A flat link drives the switching bail of a motor starter's breaker. Tolerances of the frame add up along the way, so the link's pivot on the bail must be adjustable once, at assembly, and then stay put.

- Link: 2 mm thick, with an 11 mm hole; it must turn freely through the handle's stroke.
- Bail: flat face with an M5 thread. An M5 socket screw with a serrated washer, 10 mm across, clamps the part.
- Adjustment: at least 1.2 mm either way along the link.
- Load: 1.3 kN across the pivot if a contact has welded.
- The fitter holds the setting with a common spanner while tightening.
- The part must also keep the link from sliding off.
- 20,000 a year; greased.

An eccentric pin does this in one piece: turning it about its screw moves the pivot. The 5.1 bore lies 1.4 off centre, which gives ±1.4 mm. The pin is 10.9 in diameter, for the 11 mm hole, and 1.5 mm of wall is left on its thin side.

It is 2.4 long, so the clamped part leaves the 2 mm link 0.4 of side play. Pressure on the link is 1,300 / (10.9 × 2) = 60 MPa, modest for sintered steel.

The head is a hexagon, 14 across flats and 2.5 high, with its corners trimmed to 15.5. It overlaps the link's hole all round and takes a spanner. It also carries the whole washer, whose edge reaches 1.4 + 5 = 6.4 from the middle, inside the 7 mm flat.

Two plain levels and a through hole suit pressing from powder, so the offset bore needs no machining. Steam blackening finishes it.

CAD program (FreeCAD, mm):

```python
"""Link eccentric. The drive link's pin on the bail. It is turned until the handle, on its reset stop, presses the lever inside the breaker 2 mm past the latch that holds it, and then its screw clamps it."""

import math

import FreeCAD as App
import Part
from FreeCAD import Vector

THICK = 2
PLAY = 0.2
ECCENTRIC_D = 11
ECCENTRIC_BORE = 5.1
ECCENTRIC_THROW = 1.4
ECCENTRIC_HEAD = (14, 2.5)
PIVOT_L = THICK + 2 * PLAY


def hexagon(flats, height, z):
    """A hexagonal prism with a corner on +x."""
    radius = flats / 2 / math.cos(math.radians(30))
    points = [
        Vector(radius * math.cos(math.radians(a)), radius * math.sin(math.radians(a)), z)
        for a in range(0, 360, 60)
    ]
    wire = Part.makePolygon(points + points[:1])
    return Part.Face(wire).extrude(Vector(0, 0, height))


flats, high = ECCENTRIC_HEAD
pivot = Part.makeCylinder((ECCENTRIC_D - PLAY / 2) / 2, PIVOT_L)

# The round that trims the head's corners has its seam over a flat, so that no corner is split
trim = Part.makeCylinder((flats + 1.5) / 2, high, Vector(0, 0, PIVOT_L))
trim = trim.rotated(Vector(0, 0, 0), Vector(0, 0, 1), 30)
head = hexagon(flats, high, PIVOT_L).common(trim)

bore = Part.makeCylinder(ECCENTRIC_BORE / 2, PIVOT_L + high, Vector(0, ECCENTRIC_THROW, 0))
eccentric = pivot.fuse(head).removeSplitter().cut(bore)

result = eccentric.removeSplitter()
Part.show(result)
```
